Three lift-off plate racks stand on this part, which lies under a plastic deck and rests on five legs. From the robot's turning axis, the rack centres are at 375 mm on the middle line and at 313 mm, 27° to each side. Relative to each centre, with x outward, two M8 locating pins stand at (-83, ±48), M8 levelling screws at (-84, 0) and (84, ±44), and M3 deck screws at (±54, 0). The legs take M6 screws in pairs at radii 372 and 392 at ±37°, at 445 and 465 on the middle line, and at x 207, y ±30 and ±50. The deck leaves room between radii 160 and 414 within 45° of the middle line, less 8 mm along the straight sides, and out to 490 within 14°. Each rack weighs up to 120 N loaded, and a hand may add 150 N. Yearly need: 300.

Every interface is a hole in one plane, so a flat plate is enough. I laser-cut it from 6061-T6 and drill, tap and countersink it in one jig, which holds the pins' positions from pod to pod.

The thickness is 9.53 mm. The M8 pins and levelling screws thread directly into it with six pitches or more, so no inserts are needed. For stiffness I take only two 50 mm strips beside a rack's centre, spanning 258 mm between inner and outer legs: 270 N in the middle gives 12 MPa and 0.19 mm of sag.

A 90 mm hole under each rack's centre saves weight where no screw lands. The leg screws are countersunk because the deck lies directly on the plate. The outline follows the deck at radii 168, 412 and 488 mm, just inside its walls. It is hidden, so it stays bare.

The part in CadQuery (millimetres):

```python
"""Pod frame. The seat plate, which stands on five legs"""

from math import asin, cos, degrees, radians, sin
import cadquery as cq

SIDES = (-1, 1)


def polar(r, angle):
    return r * cos(radians(angle)), r * sin(radians(angle))


def around(places, points):
    """Points about each place, which is a radius and an angle; x points outward."""
    return [
        (
            (r + x) * cos(radians(a)) - y * sin(radians(a)),
            (r + x) * sin(radians(a)) + y * cos(radians(a)),
        )
        for r, a in places
        for x, y in points
    ]


PLATE_T = 9.53
SKIN = 3
CLEAR = {2: 2.4, 2.5: 2.9, 3: 3.4, 4: 4.5, 5: 5.5, 6: 6.6, 8: 9}
PIN_THREAD = 8
PIN_SPOTS = [(-83, s * 48) for s in SIDES]
REST_SPOTS = [(-84, 0), (84, -44), (84, 44)]  # three levelling screws carry each rack clear of the deck
POD_R, WING_R, NOSE_R, POD_CORNER, WING_ANGLE, NOSE_ANGLE = 153, 447, 523, 7.5, 45, 14
DECK_Z = 170
FRAME_TOP = DECK_Z - SKIN
FRAME_T = PLATE_T
SEAT_ANGLE, INNER_SEAT, OUTER_SEAT = 27, 313, 375
SEATS = [(INNER_SEAT if k else OUTER_SEAT, k * SEAT_ANGLE) for k in (-1, 0, 1)]
LEG_PITCH = 20
FEET = [(392, -37), (465, 0), (392, 37)]
DOCKS = [(207, s * 50) for s in SIDES]
SEAT_PINS, SEAT_RESTS = around(SEATS, PIN_SPOTS), around(SEATS, REST_SPOTS)
DECK_SCREWS = around(SEATS, [(s * 54, 0) for s in SIDES])
LEG_SCREWS = around(FEET, [(0, 0), (-LEG_PITCH, 0)])
LEG_SCREWS += DOCKS + [(x, y - s * LEG_PITCH) for s, (x, y) in zip(SIDES, DOCKS)]


def pod_plan(plane, inset, rim=0):
    """The pod's outline, set in all round, and by rim more along its outer arcs."""
    inner, wing, nose = POD_R + inset, WING_R - inset - rim, NOSE_R - inset - rim

    def corner(r, angle, side):
        return polar(r, side * (angle - degrees(asin(inset / r))))

    middle = (WING_ANGLE + NOSE_ANGLE) / 2
    return (
        plane.moveTo(*corner(inner, WING_ANGLE, -1))
        .threePointArc((inner, 0), corner(inner, WING_ANGLE, 1))
        .lineTo(*corner(wing, WING_ANGLE, 1))
        .threePointArc(polar(wing, middle), corner(wing, NOSE_ANGLE, 1))
        .lineTo(*corner(nose, NOSE_ANGLE, 1))
        .threePointArc((nose, 0), corner(nose, NOSE_ANGLE, -1))
        .lineTo(*corner(wing, NOSE_ANGLE, -1))
        .threePointArc(polar(wing, -middle), corner(wing, WING_ANGLE, -1))
        .close()
    )


frame = (
    pod_plan(cq.Workplane("XY", origin=(0, 0, FRAME_TOP)), 15, 20)
    .extrude(-FRAME_T)
    .edges("|Z")
    .fillet(POD_CORNER)
)

result = (
    frame.faces(">Z")
    .workplane(origin=(0, 0, FRAME_TOP))
    .pushPoints(around(SEATS, [(0, 0)]))
    .hole(90)
    .pushPoints(LEG_SCREWS)
    .cskHole(CLEAR[6], 2 * 1.12 * 6, 90)
    .pushPoints(SEAT_PINS + SEAT_RESTS)
    .hole(PIN_THREAD)
    .pushPoints(DECK_SCREWS)
    .hole(3)
)
```
